- Keeps chips from riding into the end block of a linear module on a moving sealing band.
- Datum: the frame's end face and the top of the band. The band runs in a slot 14 mm wide; the frame's top is 3.5 mm above it.
- The end block has a recess for this part, 30 mm long with round ends, 2.5 mm high and 3 mm deep from the datum face. Its floor is 0.2 mm above the band; the band's pocket in the block cuts the floor away over the middle 21 mm.
- A felt, 4 x 13 x 2 mm, must be carried across the band and pressed 0.6 mm into its line.
- In the slot, the carriage comes no nearer than 16 mm to the end face. Its plate runs 1 mm above the frame's top and stops 10 mm from the end face; only in a hard stop, with the buffer squeezed by up to 7.5 mm, does it come as near as 2.5 mm.
- Band speed 250 mm/s both ways; dust, oil and small chips.
- 4,000 a year.

The block and frame close on each other at assembly, so they can trap this part and save its screws. I mould it in PA6, which is tough and stands oil.

A bar 27.5 mm wide lies in the block's recess. It is wider than the 14 mm slot, so the frame's end face shuts it in. It is 0.15 mm smaller than the recess in height and depth, so that it never holds the block off the frame. The nose's back still could: it stands 0.5 mm higher than the recess, and flush with the bar's front it would lie on the block's face with no play. Above the bar it is therefore set back 0.15 mm.

The nose reaches 8 mm into the slot. It is 13.4 mm wide, with 0.3 mm at each side, and slopes from 0.8 mm at the tip to 3 mm, so chips ride up and away from the band. Its underside clears the band by 0.2 mm.

A groove across the underside, 4.2 mm long and 1.2 mm deep, holds the glued felt. The felt stands out 0.8 mm, which gives the 0.6 mm of squeeze only while the bar lies on the recess's floor. With a loose bar, the felt would lift the part by 0.15 mm, which leaves 0.45 mm of squeeze and 0.35 mm under the nose. So two crush ribs on the bar's top hold it down. They run front to back, 12 mm either side of the middle, where the recess still has its floor. At the front they are 0.3 mm high, and the recess crushes them by 0.15 mm; at the back they fall to 0.1 mm, so that they enter it freely. They start 0.5 mm behind the bar's front, so that nothing squeezed out of them gets between block and frame. The mould parts at the underside, and a rib on its core forms the groove.

CAD program (CadQuery, mm):

```python
"""Scraper. The sloped nose lies in the slot; the bar behind it is shut in between the end block and the frame.

X = 0 is the frame's end face, and the slot runs towards -X. Z = 0 is the part's underside, 0.2 mm above the band;
ROLLER_Z, BAND_Z and SCRAPER_Z count from the frame's base."""

import cadquery as cq

MOULD_PLAY = 0.15
BAND_T = 1
ROLLER_D = 54
ROLLER_Z = 32.5
BAND_Z = ROLLER_Z + ROLLER_D / 2
SCRAPER_W, SCRAPER_L, SCRAPER_H, SCRAPER_Z = 13.4, 8, 3, 60.7
SCRAPER_BAR_W, SCRAPER_BAR_H, SCRAPER_BAR_T = 27.5, 2.5, 3
SCRAPER_BAR_TOP = SCRAPER_BAR_H - MOULD_PLAY
RIB_X, RIB_Y, RIB_L, RIB_H, RIB_END_H = 0.5, 12, 2, 0.3, 0.1  # crush ribs hold the bar on the recess's floor
FELT_L = 4
FELT_T = 2
FELT_X = -2.8
FELT_SQUEEZE = 0.6

nose = (
    cq.Workplane("XZ")
    .polyline([(0, 0), (0, SCRAPER_BAR_TOP), (-MOULD_PLAY, SCRAPER_BAR_TOP), (-MOULD_PLAY, SCRAPER_H),  # set back from the block's face
               (-SCRAPER_L / 2, SCRAPER_H), (-SCRAPER_L, 0.8), (-SCRAPER_L, 0)])
    .close()
    .extrude(SCRAPER_W / 2, both=True)
)
felt = (
    cq.Workplane("XY", origin=(FELT_X, 0, BAND_Z + BAND_T - FELT_SQUEEZE - SCRAPER_Z))
    .box(FELT_L + 0.2, SCRAPER_W + 2, FELT_T, centered=(True, True, False))
)
bar = cq.Workplane("XY").box(SCRAPER_BAR_T - MOULD_PLAY, SCRAPER_BAR_W, SCRAPER_BAR_TOP, centered=(False, True, False))
rib = cq.Workplane(obj=cq.Solid.makeCone(RIB_H, RIB_END_H, RIB_L)).rotate((0, 0, 0), (0, 1, 0), 90)

scraper = nose.cut(felt).union(bar)
for y in (RIB_Y, -RIB_Y):
    scraper = scraper.union(rib.translate((RIB_X, y, SCRAPER_BAR_TOP)))

result = scraper
```
